- End cap for one wound stator tooth, on the side where the coil is connected.
- Origin on the motor's axis at the stack's end face; y runs along the tooth, which is 7 mm wide from y = 24.3 to 32.5.
- It locates in a 1.2 mm hole and a 1.5 x 1.2 mm slot at x = ±1.8, y = 34.4.
- Slot liners: 0.2 mm film between coil and steel, along shoe, tooth and yoke on both sides. They stand 2 mm past the stack and lap the cap's sides.
- Coil: 0.82 mm wire, building up to 6.4 mm off the stack. Both its ends are wrapped on terminals, two turns each.
- Terminals: bought brass pins, 1.0 x 8 mm, with an anchor groove near one end.
- A ring-shaped circuit board lies 7.5 mm off the stack. It is 1.2 mm thick, with 1.2 mm holes at x = ±5.6, y = 33.9 for the pins.
- 200 V, about 115 °C; later potted in epoxy.
- Yearly need: 720,000.

The pins have to meet the holes of one board on twelve separate teeth, so they are moulded in and not pushed in afterwards. PBT-GF30 V0 flows round the anchor groove and locks each pin against the pull of the wire.

Each pin stands in a boss 2.7 mm across and 5.2 mm high. It starts 1.3 mm above the stack, which keeps that much plastic between live brass and steel. The wrapped wire takes 1.6 mm above the boss and ends clear of the board. The pin's tip is at 9.3 mm, 0.6 mm through the board, enough to solder.

A wall 4.2 mm high ties both bosses to the cap's outer wall, so that the wire can't bend them over. That outer wall is 7.5 mm high and sets the board's distance.

A rounded bridge carries the turns over the tooth's end, and two pegs in the yoke hold the cap while the coil is wound.

The model, in CadQuery:

```python
"""Rear insulator: the cap of the tooth's front end, with two bosses added, which are moulded round the coil's pins."""

import cadquery as cq

CORE_DRAFT = 3
MOULD_DRAFT = 1
TOOTH_W = 7
NECK_AT = 24.3
YOKE_AT = 32.5
PEG_AT, PEG_D, PEG_L = (1.8, 34.4), 1.2, 2  # pegs of the insulators
LINER_LAP = 2
CAP_WALL, BRIDGE_R = 1.1, 0.7
BRIDGE_H = LINER_LAP + BRIDGE_R
INNER_WALL = (11, CAP_WALL, 5.1)  # width, thickness, height
OUTER_WALL = (7.6, CAP_WALL, 7.5)
CAP_BASE = (15.6, 3.2, CAP_WALL)
PIN_AT = (5.6, 33.9)
PIN_D, PIN_L, PIN_FLOOR = 1, 8, 1.3
PIN_WAIST_D, PIN_WAIST_L = 0.7, 0.8  # anchors the pin in its boss
PIN_BOSS_D, PIN_BOSS_H = 2.7, 5.2


def mirrored(point):
    return (-point[0], point[1])


def pegs(places, d, start, end, angle=CORE_DRAFT):
    """Round bosses or cores, d across at their start, that narrow by the draft angle."""
    return (
        cq.Workplane("XY", origin=(0, 0, start))
        .pushPoints(places)
        .circle(d / 2)
        .extrude(end - start, taper=angle)
    )


def make_front_insulator():
    """End cap of one tooth. It stands on the stack's end face, flush with the slot, so that the liners lap it. Its pegs reach into the yoke."""
    cap = (
        cq.Workplane("XY", origin=(0, NECK_AT - CAP_WALL / 2, 0))
        .box(TOOTH_W, YOKE_AT - NECK_AT + CAP_WALL, BRIDGE_H, centered=(True, False, False))
        .edges("|Y and >Z")
        .fillet(BRIDGE_R)
    )
    for (width, thick, high), at in ((INNER_WALL, NECK_AT - CAP_WALL), (OUTER_WALL, YOKE_AT), (CAP_BASE, YOKE_AT)):
        cap = cap.union(
            cq.Workplane("XY", origin=(0, at + thick / 2, 0))
            .rect(width, thick)
            .extrude(high, taper=MOULD_DRAFT)
        )
    core = (
        cq.Workplane("XY", origin=(0, (NECK_AT + YOKE_AT) / 2, 0))
        .rect(TOOTH_W - 2 * CAP_WALL, YOKE_AT - NECK_AT)
        .extrude(BRIDGE_H - CAP_WALL, taper=MOULD_DRAFT)
    )
    cap = cap.cut(core)  # cored for even walls
    return cap.union(pegs([PEG_AT, mirrored(PEG_AT)], PEG_D, 0, -PEG_L, MOULD_DRAFT))


def make_coil_pin():
    waist = (
        cq.Workplane("XY", origin=(0, 0, PIN_WAIST_L))
        .circle(PIN_D)
        .circle(PIN_WAIST_D / 2)
        .extrude(PIN_WAIST_L)
    )
    return (
        cq.Workplane("XY")
        .circle(PIN_D / 2)
        .extrude(PIN_L)
        .faces("<Z or >Z")
        .edges()
        .chamfer(0.15)
        .cut(waist)
    )


plain, pin = make_front_insulator(), make_coil_pin()
web = (
    cq.Workplane("XY", origin=(0, YOKE_AT + CAP_WALL / 2, 0))
    .rect(2 * PIN_AT[0], CAP_WALL)
    .extrude(PIN_BOSS_H - 1, taper=MOULD_DRAFT)
)
cap = plain.union(web).union(pegs([PIN_AT, mirrored(PIN_AT)], PIN_BOSS_D, 0, PIN_BOSS_H, MOULD_DRAFT))
for place in (PIN_AT, mirrored(PIN_AT)):
    cap = cap.cut(pin.translate((*place, PIN_FLOOR)))

result = cap
```
